The player has to see a stuck ball in this robot's upright column, and to take its front off by hand. Datum is the pickup wheel's axis at the column panel's back face, y up and z forward. Balls of 40 to 40.6 mm climb with centres at z = 36, at x = 40 beside the wheel and at x = 0 from y = 134 to 316; they need a guide at z = 57.5. They enter from a heap in front, near the wheel's foot, and two must never enter side by side. The wheel's fingers turn between z = 34 and 37.5, and springs on it reach forward through the entrance, where they sweep 19.6 round its axis at z = 62.5. The channel's left wall starts at x = 18.5, y = 48, and the channel's walls reach z = 44. Left of the wheel a motor 27.7 across stands at (-49, 55) and reaches z = 51. The 2.5 mm panel has four slots 10.8 wide, at (±80, 25) and (±31.4, 260). 5,000 covers a year.

Polycarbonate is clear and tough enough for snaps that are opened again and again, and injection moulding forms them with the shell. The shell is 3 mm thick and 62.5 deep from the panel's back. It narrows from 160 wide at the foot to 60 at the top.

The mouth runs from x = -52 to 20. That is 72 mm, less than two balls at 80, so they can't come in abreast. A slanted wedge along its lower right edge turns a second ball outward.

Inside, one upright rib at z = 57.5 guides the balls, and four cross ribs 44 apart arch round them. Another rib ends 0.8 in front of the fingers and strips each ball off toward the channel's left wall.

Four hooks 10 wide, with 0.8 barbs, catch behind the panel. Ridges on the side walls, in front of the upper pair, give the fingers a hold.

CAD program (FreeCAD, mm):

```python
"""Clear cover."""

import math
import FreeCAD as App
import Part
from FreeCAD import Vector

WALL = 2.5
DRAFT = 1
RIB_DRAFT = 0.6
CHANNEL = 21.5  # half the clear width
PICKUP_R = 40  # circle of the balls' centres round the pickup wheel
CURVE_START = 45  # above the feed axis, the channel swings over to the middle
CURVE_R = 60
CURVE_ANGLE = math.degrees(math.acos(1 - PICKUP_R / (2 * CURVE_R)))
CURVE_END = CURVE_START + 2 * CURVE_R * math.sin(math.radians(CURVE_ANGLE))
BACK_Y = 36
COVER_EDGE = [(80, -10), (80, 70), (34.5, 135), (30, 316)]  # right edge of the clear cover
COVER_FRONT = BACK_Y + 26.5
COVER_WALL = 3
COVER_RIB_T = 1.8
CROSS_RIBS, CROSS_RIB_TOP, CROSS_RIB_PITCH = 4, 286, 44
CROSS_RIB_R, CROSS_RIB_END = 30, 45  # they arch round the balls and run back along the side walls
MOUTH = (20, 24)  # the balls come in left of and below this corner
MOUTH_X = 52  # its left edge lets in one ball at a time, so that none drives another against the lip's point
SHED_EDGE = [(12, -26), (72, 2)]  # a slanted wedge of a lip turns a second ball outward and forward
SHED_RUN, SHED_Z, SHED_LAND = 10, 56, 0.8
SHED_RELIEF = (-18, -7)  # from the lip's point back to the mouth, clear of the stirring springs
SNAPS_Y = (25, 260)
SNAP = (10, 4, 0.8)  # width, reach behind the panel, barb
HOLD_RIBS, HOLD_PITCH, HOLD_RIB = 4, 4, (1.6, 0.7, 44)  # finger holds in front of the upper snaps: width, height, z at which they end
PICKUP_FACE = 34
FINGER_T = 3.5
STRIPPER, STRIPPER_T, STRIPPER_GAP = [(20.6, 13), (18.5, 44)], 2.2, 0.8  # a rib in front of the fingers strips the ball off: line of its face, thickness, gap to the fingers


def polar(radius, angle, centre=(0, 0)):
    return centre[0] + radius * math.cos(math.radians(angle)), centre[1] + radius * math.sin(math.radians(angle))


def both_sides(half):
    """A whole outline from its right half."""
    return [*half, *((-p[0], *p[1:]) for p in reversed(half) if p[0])]


def outline(corners, radii, z, inset=0):
    """An anticlockwise polygon with rounded corners at the height z, drawn in by inset: one radius for all, or one for each."""
    points = [Vector(x, y, z) for x, y in corners]
    count = len(points)
    if not isinstance(radii, (list, tuple)):
        radii = [radii] * count
    bends = []
    for i, (corner, radius) in enumerate(zip(points, radii)):
        before = (corner - points[i - 1]).normalize()
        after = (points[(i + 1) % count] - corner).normalize()
        left_before = Vector(-before.y, before.x, 0)
        left_after = Vector(-after.y, after.x, 0)
        corner = corner + (left_before + left_after) * (inset / (1 + left_before.dot(left_after)))
        if not radius:
            bends.append((corner, None, corner))
            continue
        turn = math.atan2(before.cross(after).z, before.dot(after))
        side = 1 if turn > 0 else -1
        radius -= side * inset
        setback = radius * math.tan(abs(turn) / 2)
        start, end = corner - before * setback, corner + after * setback
        centre = start + left_before * (side * radius)
        bends.append((start, centre + (corner - centre).normalize() * radius, end))
    edges = []
    for i, (start, middle, end) in enumerate(bends):
        if middle is not None:
            edges.append(Part.Arc(start, middle, end).toShape())
        edges.append(Part.LineSegment(end, bends[(i + 1) % count][0]).toShape())
    return Part.Wire(edges)


def drafted(corners, radii, start, end):
    """The outline at the height start, drawn in by the draft angle toward the height end."""
    inset = abs(end - start) * math.tan(math.radians(RIB_DRAFT))
    return Part.makeLoft([outline(corners, radii, start), outline(corners, radii, end, inset)], True, True)


def oblong(x0, x1, y0, y1):
    return [(x0, y0), (x1, y0), (x1, y1), (x0, y1)]


def band(left, right, low, high, z):
    """A strip beside the ball's path, from low to high: left and right are measured from the path."""
    first, second = (PICKUP_R - CURVE_R, CURVE_START), (CURVE_R, CURVE_END)
    sides = []
    for side in (left, right):
        points = [
            (PICKUP_R + side, low),
            *(polar(CURVE_R + side, a, first) for a in (0, CURVE_ANGLE / 2, CURVE_ANGLE)),
            *(polar(CURVE_R - side, 180 + a, second) for a in (CURVE_ANGLE / 2, 0)),
            (side, high),
        ]
        sides.append([Vector(x, y, z) for x, y in points])
    up, down = sides[1], sides[0][::-1]
    edges = []
    for p, following in ((up, down), (down, up)):
        edges += [
            Part.LineSegment(p[0], p[1]).toShape(),
            Part.Arc(p[1], p[2], p[3]).toShape(),
            Part.Arc(p[3], p[4], p[5]).toShape(),
            Part.LineSegment(p[5], p[6]).toShape(),
            Part.LineSegment(p[6], following[0]).toShape(),
        ]
    return Part.Wire(edges)


def cover_edge(grown, low=0, high=0):
    """The right edge of the clear cover, moved out by grown and lengthened at its ends."""
    foot, hip, waist, top = COVER_EDGE
    return [(foot[0] + grown, foot[1] - low), (hip[0] + grown, hip[1] + 0.32 * grown), (waist[0] + grown, waist[1] + 0.32 * grown), (top[0] + grown, top[1] + high)]


def cover_outline(grown, low=0, high=0):
    """Corners and radii."""
    return both_sides(cover_edge(grown, low, high)), [0, 25 + grown, 40 - grown, 0, 0, 40 - grown, 25 + grown, 0]


def snap_places():
    """On the cover's outer face, x pointing outward."""
    foot, hip, waist, top = COVER_EDGE
    slope = (waist[0] - top[0]) / (top[1] - waist[1])
    right = [(foot[0], SNAPS_Y[0], 0), (top[0] + slope * (top[1] - SNAPS_Y[1]), SNAPS_Y[1], math.degrees(math.atan(slope)))]
    return [App.Placement(Vector(s * x, y, 0), App.Rotation(Vector(0, 0, 1), lean if s > 0 else 180 - lean)) for x, y, lean in right for s in (1, -1)]


def clear_cover_room():
    return drafted(*cover_outline(-COVER_WALL, 20, 10), WALL, COVER_FRONT - COVER_WALL)


def along_shed(profile):
    """A bar of this section (distance from the lip's edge, z) across the mouth of the channel."""
    start, end = (Vector(x, y, 0) for x, y in SHED_EDGE)
    way = end - start
    stretch = way.Length / way.x  # the bar's ends are cut square to x
    points = [Vector(start.x, start.y + distance * stretch, z) for distance, z in profile]
    return Part.Face(Part.makePolygon(points + points[:1])).extrude(way)


def stripper(low, start, end):
    """The rib's face runs from the height low to the channel's left wall."""
    (x0, y0), (x1, y1) = STRIPPER
    x = x0 + (x1 - x0) * (low - y0) / (y1 - y0)
    return drafted([(x - STRIPPER_T, low), (x, low), (x1, y1), (x1 - STRIPPER_T, y1)], 0.5, start, end)


inside, (width, reach, barb) = COVER_FRONT - COVER_WALL, SNAP
top = COVER_EDGE[-1]

cover = drafted(*cover_outline(0), WALL, COVER_FRONT)
front_edges = [e for e in cover.Edges if all(abs(v.Z - COVER_FRONT) < 1e-4 for v in e.Vertexes) and abs(e.CenterOfMass.x) > 1]
cover = cover.makeFillet(2, front_edges)
cover = cover.cut(clear_cover_room())
cover = cover.cut(along_shed([(-30, inside), (SHED_RUN, inside), (SHED_RUN, COVER_FRONT), (-30, COVER_FRONT)]))
cover = cover.fuse(along_shed([(0, SHED_Z), (SHED_RUN, inside), (2 * SHED_RUN, inside), (2 * SHED_RUN, COVER_FRONT), (SHED_RUN, COVER_FRONT), (0, SHED_Z + SHED_LAND)])).removeSplitter()
low, high = SHED_RELIEF
mouth = outline([(-MOUTH_X, low), (SHED_EDGE[0][0], low), (MOUTH[0], high), MOUTH, (-MOUTH_X, MOUTH[1])], [0, 0, 10, 10, 20], COVER_FRONT)
cover = cover.cut(Part.Face(mouth).extrude(Vector(0, 0, SHED_Z - COVER_FRONT)))
cover = cover.fuse(stripper(MOUTH[1] - 2, inside, PICKUP_FACE + FINGER_T + STRIPPER_GAP)).removeSplitter()

# the balls slide along this rib
rib_end = BACK_Y + CHANNEL
inset = (inside - rib_end) * math.tan(math.radians(DRAFT))
half_t = COVER_RIB_T / 2
slide = Part.makeLoft([
    band(-half_t, half_t, -6, top[1] - 2, inside),
    band(-half_t + inset, half_t - inset, -6 + inset, top[1] - 2 - inset, rib_end),
], True, True)
cover = cover.fuse(slide).removeSplitter()

arch = Part.makeCylinder(CROSS_RIB_R, top[1], Vector(0, 0, BACK_Y + CHANNEL + 0.7 - CROSS_RIB_R), Vector(0, 1, 0))
for k in range(CROSS_RIBS):
    y = CROSS_RIB_TOP - k * CROSS_RIB_PITCH
    half = top[0] + (COVER_EDGE[2][0] - top[0]) * (top[1] - y) / (top[1] - COVER_EDGE[2][1]) - 1.6
    rib = drafted(oblong(-half, half, y - COVER_RIB_T / 2, y + COVER_RIB_T / 2), 0, inside, CROSS_RIB_END)
    cover = cover.fuse(rib.cut(arch)).removeSplitter()

hook_points = [(-COVER_WALL, WALL), (-COVER_WALL + 0.1, -reach), (-0.7, -reach), (barb, -0.8), (barb, -0.1), (0, -0.1), (0, WALL)]
hook_points = [Vector(x, -width / 2, z) for x, z in hook_points]
hook = Part.Face(Part.makePolygon(hook_points + hook_points[:1])).extrude(Vector(0, width, 0))
hold_w, hold_h, hold_l = HOLD_RIB
for place in snap_places()[2:]:
    for y in ((k - (HOLD_RIBS - 1) / 2) * HOLD_PITCH for k in range(HOLD_RIBS)):
        hold = drafted(oblong(-2, hold_h, y - hold_w / 2, y + hold_w / 2), 0, WALL, hold_l)
        cover = cover.fuse(hold.transformed(place.toMatrix()))
for place in snap_places():
    cover = cover.fuse(hook.transformed(place.toMatrix()))

result = cover.removeSplitter()
Part.show(result)
```
